A bracket is needed at the foot of the right-hand lifting axis of a desktop 3D printer. It joins a motor and a guide rod to an upright plate. Datum: the motor's axis at its mounting face; x outward, y to the rear, z up.

- Plate: front face at y = 29.3, 6 thick, M3 threads at (x, z) = (-10, -5), (10, -5) and (0, -25).
- Motor: NEMA 17, 42.3 square, hanging below z = 0. Four M3 threads, 4.5 deep, at ±15.5; pilot 22 x 2. Its leads leave at the rear, from z = -33 down.
- Its shaft is an 8 mm leadscrew, with a 20 mm cap turning at z = 4.5 to 7.5.
- Guide rod: 8 mm, upright at x = 17, y = 0, lower end at z = 3.
- Thrust along the screw: up to 80 N, either way.
- The moving bed passes at x = -38.
- Indoor use; 60,000 a year.

Thrust acts 29.3 mm ahead of the plate, so the bracket is an angle: a 7 mm shelf over the motor and a 7.5 mm wall behind it, with a rib on each side. The moment is 80 × 29.3 = 2,340 N·mm. At the upper screws the wall alone would see about 7 MPa. That is low enough for PETG even across its layers, and the ribs reduce it.

It is printed standing on its top face, so wall and ribs grow from the shelf without supports.

The wall ends at z = -30, above the motor's leads. Its screw heads are sunk, since the motor passes 0.55 mm in front of them. The bracket therefore goes on before the motor.

A 22.4 bore centres the motor's pilot and leaves the cap free. The rod stands in an 8.1 socket, 4 deep, on a 3 mm floor. Motor screws bear on 6 mm of plastic, so an M3 x 10 reaches 4 into the motor.

CAD program (CadQuery, mm):

```python
"""Z bottom right."""

import cadquery as cq

M3_CLEAR = 3.4
M3_HEAD = 6.2
LAYER = 0.2
ROD_D = 8
MOTOR_HOLES = 31
PILOT_D = 22
Z_ROD_Y = -29.3
ROD_TO_SCREW = 17
Z_BRACKET_T = 7
Z_ROD_FOOT = 3
Z_WALL = 7.5
Z_BOTTOM_HOLES = [(-10, -5), (10, -5), (0, -25)]  # from the motor's axis and face
Z_SEAT = 4.6  # plastic under the heads of the bracket screws
Z_MOTOR_SEAT = 6

# Origin on the motor's face
outer, inner, back, front = 25, -27.5, -Z_ROD_Y, -21.5

plate = (
    cq.Workplane("XY")
    .polyline([(outer, back), (inner, back), (inner, front + 4), (inner + 4, front), (outer - 4, front), (outer, front + 4)])
    .close()
    .extrude(Z_BRACKET_T)
    .faces(">Z")
    .edges("not >Y")
    .chamfer(1)
)

wall = (
    cq.Workplane("XZ", origin=(0, back, 0))
    .polyline([(23, 0), (23, -14), (7, -30), (-7, -30), (-23, -14), (-23, 0)])
    .close()
    .extrude(Z_WALL)
)

part = plate.union(wall)
for low, high in ((21.5, outer), (inner, -22)):
    rib = (
        cq.Workplane("YZ", origin=(low, 0, 0))
        .polyline([(back, 0), (back, -14), (back - 12, -14), (back - 30, 0)])
        .close()
        .extrude(high - low)
    )
    part = part.union(rib)

top = cq.Workplane("XY", origin=(0, 0, Z_BRACKET_T))
motor_seats = cq.Workplane("XY", origin=(0, 0, Z_MOTOR_SEAT))
wall_front = cq.Workplane("XZ", origin=(0, back - Z_WALL, 0))

# Motor pilot and rod bores, each with a chamfered mouth
part = (
    part.copyWorkplane(top)
    .pushPoints([(0, 0)])
    .hole(PILOT_D + 0.4, Z_BRACKET_T)
    .edges(cq.selectors.NearestToPointSelector((0, 0, 0)))
    .chamfer(0.5)
)
part = (
    part.copyWorkplane(top)
    .pushPoints([(ROD_TO_SCREW, 0)])
    .hole(ROD_D + 0.1, Z_BRACKET_T - Z_ROD_FOOT)
    .edges(cq.selectors.NearestToPointSelector((ROD_TO_SCREW, 0, Z_BRACKET_T)))
    .chamfer(0.5)
)

# M3 clearance under each head, and a counterbore above it
part = (
    part.copyWorkplane(top)
    .rarray(MOTOR_HOLES, MOTOR_HOLES, 2, 2)
    .cboreHole(M3_CLEAR, M3_HEAD, Z_BRACKET_T - Z_MOTOR_SEAT, Z_BRACKET_T)
)

# A ceiling with a screw hole is printed as two bridges, one across the other.
part = (
    part.copyWorkplane(motor_seats)
    .rarray(MOTOR_HOLES, MOTOR_HOLES, 2, 2)
    .rect(M3_CLEAR + 0.1, M3_HEAD)
    .cutBlind(-LAYER)
)
part = (
    part.copyWorkplane(motor_seats)
    .rarray(MOTOR_HOLES, MOTOR_HOLES, 2, 2)
    .rect(M3_CLEAR + 0.1, M3_CLEAR + 0.1)
    .cutBlind(-2 * LAYER)
)

# Bracket screws
result = (
    part.copyWorkplane(wall_front)
    .pushPoints(Z_BOTTOM_HOLES)
    .cboreHole(M3_CLEAR, M3_HEAD, Z_WALL - Z_SEAT, Z_WALL)
)
```
